At each end of an oil bath, a raised edge must stop the lid sideways and carry the top of the end cover. Datum: the sill's top, the lid's outer side, and the inner face of the front rim tube. The sill is 1.5 mm stainless sheet and runs 7 mm outward from the lid's side. The lid's top is 16 mm up, and the cover, 1.2 mm thick, must finish level with it. The cover has slots for two M4 screws, 30 mm outward from the lid and 161 and 461 mm back from the front tube. Its outer face is 53 mm out. A post stands 627 mm back. The lid needs about 1 mm of play. There is no access from below once the cover is on. Oil splashes and 65 °C are normal. Two per tank, 600 a year.

One folded angle gives both faces: an upright leg for the lid to meet, and a flat top for the cover. It is 304 sheet, 1.5 mm like the sill, so the two weld together without burning through. Laser cutting and one bend suit 600 a year.

The top is 14.8 mm up, which is 16 mm less the cover's 1.2 mm. The upright stands 1 mm from the lid. The flange is 41 mm wide, which leaves 12 mm beyond the screws and stays inside the cover's face.

With no access from below, the threads must be captive. Two 5.4 mm holes take M4 clinch nuts pressed in from underneath, and there is over 13 mm under the flange for nut and screw end. The nuts must be of precipitation-hardened stainless, as ordinary ones are too soft to clinch into 304.

The length is 622 mm, from the front tube to 5 mm short of the post.

The part in CadQuery (millimetres):

```python
"""End rim. An angle that stands on the end sill: x = 0 is the upright's face, 1 outward from the lid's side; y = 0 is mid-length, 311 back from the front tube; the sill's top is z = 0."""

import cadquery as cq

SHEET, SKIN = 1.5, 1.2  # liner and lids; cladding. Every bend has an inside radius of one thickness
CLINCH = 5.4  # hole for a self-clinching nut M4
SLOT, TIE_T = 196.5, 8
BAY = 4 * SLOT + TIE_T
IN_X = BAY + 2 * SLOT
RIM = 16
END_RIM_X = IN_X + 4
END_RIM_L = 622
END_RIM_W = 41
COVER_SCREW_X, COVER_SCREW_Y = 1220, 150

top = RIM - SKIN

result = (
    cq.Workplane("XZ")
    .polyline([
        (0, 0),
        (0, top),
        (END_RIM_W, top),
        (END_RIM_W, top - SHEET),
        (SHEET, top - SHEET),
        (SHEET, 0),
    ])
    .close()
    .extrude(END_RIM_L / 2, both=True)
    .edges(cq.selectors.NearestToPointSelector((SHEET, 0, top - SHEET)))
    .fillet(SHEET)
    .edges("|Y and <X and >Z")
    .fillet(2 * SHEET)
    .copyWorkplane(cq.Workplane("XY", origin=(0, 0, top)))
    .pushPoints([(COVER_SCREW_X - END_RIM_X, y) for y in (-COVER_SCREW_Y, COVER_SCREW_Y)])
    .hole(CLINCH, SHEET)
)
```
